The last hinged link of a robot arm bends in a fork 66 mm wide and carries the twist drive. Its origin is where the bend axis y crosses the twist axis x; behind the bend axis it must stay within 50 mm. At y = −20 it meets the bend reducer's 40 mm output, with eight M3 threads on a 24 mm circle and two 4 mm pin holes at ±15.5 mm; that reducer's 52 mm housing reaches y = −24. At y = 27 a bearing carrier enters with a 30 mm spigot and four M3 on a 37 mm circle; from there out to y = 41 it is 45 mm across. The twist reducer, 62 mm across with a 24 mm spigot and six M3 on a 55 mm circle, seats at x = 44. Behind it a shaft runs in two 24 mm bearings, from x = 22 to 41. Greased module 1 mitre gears of 20 teeth mesh at the origin. With the bend at zero, a 3 mm gauge pin comes through the fork from the −y side at x = −37.5, z = 0. The bend peak is 29 N m; 3,000 a year.

A closed gear room with openings on two sides suits a gravity die casting in A356 with one sand core. The form is a barrel 82 to 84 mm across and 64 mm long, which leaves 1 mm to each side of the fork, with a 63 mm neck toward the tool.

Eight M3 screws on a 24 mm circle hold about 8 × 2 kN × 0.15 × 0.012 m = 29 N m by friction, no more than the peak. Two 4 mm dowels therefore take the torque: 29 / 0.031 = 0.94 kN each, or 74 N/mm² in shear.

One 24 mm bore takes both shaft bearings and the twist reducer's spigot, so shaft and reducer share one centre. Opposite the bend reducer, a 30 mm bore and a face locate the bearing carrier.

A ring-shaped pocket 15 mm deep is cast into the neck. An M6 port on top fills the gear room with grease. A 3 mm hole in the side takes a gauge pin for the zero position.

The part in build123d (millimetres):

```python
"""Wrist body."""

import math
from functools import cache
from typing import NamedTuple
from build123d import *

STOCK = 1.5  # on cast faces that are machined
LEAD = 0.5  # lead-in chamfer of seats and shafts
PRINT = 14  # length of core prints
PITCH = {2.5: 0.45, 3: 0.5, 4: 0.7, 5: 0.8, 6: 1, 8: 1.25, 10: 1.5, 12: 1.75, 16: 2}
TAP_DRILL = {2.5: 2.05, 3: 2.5, 4: 3.3, 5: 4.2, 6: 5, 8: 6.8, 10: 8.5, 12: 10.2, 16: 14}
CLEAR = {2.5: 2.9, 3: 3.4, 4: 4.5, 5: 5.5, 6: 6.6, 8: 9, 10: 11}
ZERO_MARK = (3, 2, 10)  # only the first is used here: the diameter of the gauge pin's hole
X, Y, Z = Vector(1, 0, 0), Vector(0, 1, 0), Vector(0, 0, 1)


class Holes(NamedTuple):
    """Like holes: their mouths, the way out of the metal, and the kind: drill, tap, ream, flat (a counterbore), seat (a bored fit) or recess."""

    mouths: list
    out: Vector
    d: float
    depth: float
    kind: str = "drill"
    through: bool = False


class Reducer(NamedTuple):
    """Strain wave unit: outside, seat to output face, its own bolt circle, output and its bolt circle, spigot, input shaft or bore, and catalogue size."""

    outside: float
    length: float
    circle: float
    screw: float
    screws: int
    output: float
    out_circle: float
    out_screw: float
    out_screws: int
    spigot: float
    spigot_length: float
    shaft: float
    size: int


def bolt_circle(centre, axis, d, count, start=0):
    u, v = (Y, Z) if abs(axis.X) else (X, Z) if abs(axis.Y) else (X, Y)
    turns = [math.radians(start + 360 * k / count) for k in range(count)]
    return [Vector(centre) + (u * math.cos(t) + v * math.sin(t)) * (d / 2) for t in turns]


BEND_GEAR = Reducer(66, 18, 59, 3, 8, 40, 24, 3, 8, 52, 14, 8, 17)  # flat, with an input shaft; its rigid ring is the flange
HALF_PITCH = 22.5  # of eight screws, which straddle the centre lines
TWIST_GEAR = Reducer(62, 24, 55, 3, 6, 42, 13, 3, 6, 24, 2.9, 8, 17)  # flat cup type
BEND_FLANGE = 5
FORE_SIDE = 43
WRIST_BEARING = (45, 58, 7)  # 6809
BEND_SEAT = FORE_SIDE - BEND_FLANGE
ZERO_PIN_AT = -37.5  # a gauge pin passes the fork and enters the wrist when the bend axis is at zero
WRIST_BARREL, WRIST_HALF, WRIST_NECK, TWIST_SEAT = 82, 32, 63, 44
NECK_POCKET = (16.5, 23, 15)  # inner and outer radius, and depth
WRIST_FLOOR, CARRIER_SEAT, CARRIER_SPIGOT, CARRIER_CIRCLE = 6, 27, 30, 37
SHAFT_BEARING = (12, 24, 6)
SHAFT_SHOULDER = 22
BEND_OUTPUT = BEND_SEAT - BEND_GEAR.length
WRIST_RECESS = Holes([-Y * WRIST_HALF], -Y, BEND_GEAR.spigot + 2, WRIST_HALF - BEND_OUTPUT - 3, "recess")
WRIST_PILOT = Holes([-Y * (BEND_OUTPUT + 3)], -Y, BEND_GEAR.output, 3, "seat")
WRIST_HOLES = Holes(bolt_circle(-Y * BEND_OUTPUT, Y, BEND_GEAR.out_circle, BEND_GEAR.out_screws, HALF_PITCH), -Y, CLEAR[BEND_GEAR.out_screw], WRIST_FLOOR, through=True)
WRIST_FLOOR_FACE = Holes([-Y * (BEND_OUTPUT - WRIST_FLOOR - 3)], Y, CARRIER_SPIGOT, 3, "flat")
CARRIER_RECESS = Holes([Y * WRIST_HALF], Y, WRIST_BEARING[0] + 1, WRIST_HALF - CARRIER_SEAT, "recess")
CARRIER_PILOT = Holes([Y * CARRIER_SEAT], Y, CARRIER_SPIGOT, 15, "seat", True)
CARRIER_TAPS = Holes(bolt_circle(Y * CARRIER_SEAT, Y, CARRIER_CIRCLE, 4, 45), Y, 3, 7, "tap")
PINION_SEAT = Holes([X * TWIST_SEAT], X, SHAFT_BEARING[1], TWIST_SEAT - SHAFT_SHOULDER, "seat")
PINION_WAY = Holes([X * SHAFT_SHOULDER], X, 22, 10, "recess", True)
TWIST_TAPS = Holes(bolt_circle(X * TWIST_SEAT, X, TWIST_GEAR.circle, TWIST_GEAR.screws, 30), X, TWIST_GEAR.screw, 7, "tap")
WRIST_DOWELS = Holes([Vector(0, -BEND_OUTPUT, z) for z in (-15.5, 15.5)], -Y, 4, WRIST_FLOOR + STOCK, "ream", True)
GREASE_FACE = Holes([Vector(0, -5, WRIST_BARREL / 2 + 1.5)], Z, 10, 2, "flat")
GREASE_PORT = Holes([GREASE_FACE.mouths[0] - Z * GREASE_FACE.depth], Z, 6, 6.5, "tap", True)  # fills the mitre gears' room with fluid grease
WRIST_ZERO = Holes([Vector(ZERO_PIN_AT, -WRIST_HALF, 0)], -Y, ZERO_MARK[0], 4, "ream")


def facing(origin, out, x_dir=None):
    """The plane at origin whose normal is out."""
    return Plane(origin, x_dir=x_dir or (Y if abs(Vector(out).X) > 0.9 else X), z_dir=out)


def turned(profile, origin=(0, 0, 0), axis=Z):
    """A solid of revolution from (radius, height) points."""
    return Solid.revolve(Face(Wire.make_polygon([(r, 0, z) for r, z in profile])), 360, Axis.Z).moved(facing(origin, axis).location)


def rod(origin, axis, d, length, draft=0):
    """A cylinder that narrows by draft along its axis."""
    return turned([(0, 0), (d / 2, 0), (d / 2 - length * math.tan(math.radians(draft)), length), (0, length)], origin, axis)


def brick(x, y, z):
    return Solid.make_box(x[1] - x[0], y[1] - y[0], z[1] - z[0], Plane((x[0], y[0], z[0])))


def barrel(centre, d, half, edge, draft=1.2):
    """A barrel along Y, d across at its ends and fuller at the parting."""
    belly = d / 2 + half * math.tan(math.radians(draft))
    solid = turned([(0, -half), (d / 2, -half), (belly, 0), (d / 2, half), (0, half)], centre, Y).rotate(Axis(centre, Y), 100)
    return solid.fillet(edge, [e for e in solid.edges().filter_by(GeomType.CIRCLE) if abs(e.arc_center.Y) > 1]) if edge else solid


def drill_depth(holes):
    """How deep the full diameter of the drill goes."""
    return holes.depth + (3 * PITCH[holes.d] if holes.kind == "tap" and not holes.through else 0)


def cutters(*patterns):
    """What the tools take out for these holes."""
    solids = []
    for h in patterns:
        r, deep = h.d / 2, drill_depth(h) + 2 * h.through
        if h.kind == "seat":
            profile = [(r + LEAD, 0), (r, -LEAD), (r, -deep), (0, -deep)]
        elif h.through or h.kind in ("flat", "recess"):
            profile = [(r, 0), (r, -deep), (0, -deep)]
        elif h.kind == "tap":
            core = TAP_DRILL[h.d] / 2
            profile = [(r, 0), (r, -h.depth), (core, -h.depth), (core, -deep), (0, -deep - 0.36 * core)]
        else:
            profile = [(r, 0), (r, -deep), (0, -deep - 0.36 * r)]
        solids += [turned([(0, 0), *profile], mouth, h.out) for mouth in h.mouths]
    return solids


@cache
def wrist_outside():
    with BuildPart() as wrist:
        add(barrel(Vector(), WRIST_BARREL, WRIST_HALF + STOCK, 0, 1.5))
        add(turned([(0, 0), (WRIST_NECK / 2, 0), (WRIST_NECK / 2, TWIST_SEAT + STOCK), (0, TWIST_SEAT + STOCK + 1.2)], axis=X).rotate(Axis.X, 90))
        add(rod(-Y * (WRIST_HALF + 2), Y, WRIST_RECESS.d - 2 * STOCK, WRIST_RECESS.depth + 2 - STOCK, 3), mode=Mode.SUBTRACT)
    return wrist.part


@cache
def wrist_core():
    floor, room, way = WRIST_FLOOR - BEND_OUTPUT + STOCK, WRIST_BARREL / 2 - 7, CARRIER_SPIGOT / 2 - STOCK
    with BuildPart() as core:
        add(turned([(0, floor), (room - 4, floor), (room, floor + 4), (room, 9), (room - 4, 13), (way, 13), (way, WRIST_HALF), (way - 1, WRIST_HALF + PRINT), (0, WRIST_HALF + PRINT)], axis=Y))
        add(brick((SHAFT_SHOULDER - 4, 99), (-20, 14), (-99, 99)), mode=Mode.SUBTRACT)
        add(rod(X * 10, X, PINION_WAY.d - 2 * STOCK, TWIST_SEAT - 8 + PRINT, 0.5))
        (inner, outer), start, end = NECK_POCKET[:2], TWIST_SEAT - NECK_POCKET[2], TWIST_SEAT + STOCK
        add(turned([(0, end), (inner, end), (inner + 0.5, start + 2), (inner + 2, start), (outer - 2, start), (outer - 0.5, start + 2), (outer, end), (outer - 0.5, end + PRINT), (0, end + PRINT)], axis=X))
    return core.part


with BuildPart() as wrist:
    add(wrist_outside())
    add(wrist_core(), mode=Mode.SUBTRACT)
    add(brick((-99, TWIST_SEAT), (-WRIST_HALF, WRIST_HALF), (-99, 99)), mode=Mode.INTERSECT)
    add(cutters(WRIST_RECESS, WRIST_PILOT, WRIST_FLOOR_FACE, CARRIER_RECESS, CARRIER_PILOT, PINION_SEAT, PINION_WAY), mode=Mode.SUBTRACT)
    add(cutters(WRIST_HOLES, CARRIER_TAPS, TWIST_TAPS, WRIST_DOWELS, GREASE_FACE, GREASE_PORT, WRIST_ZERO), mode=Mode.SUBTRACT)

result = wrist.part
```
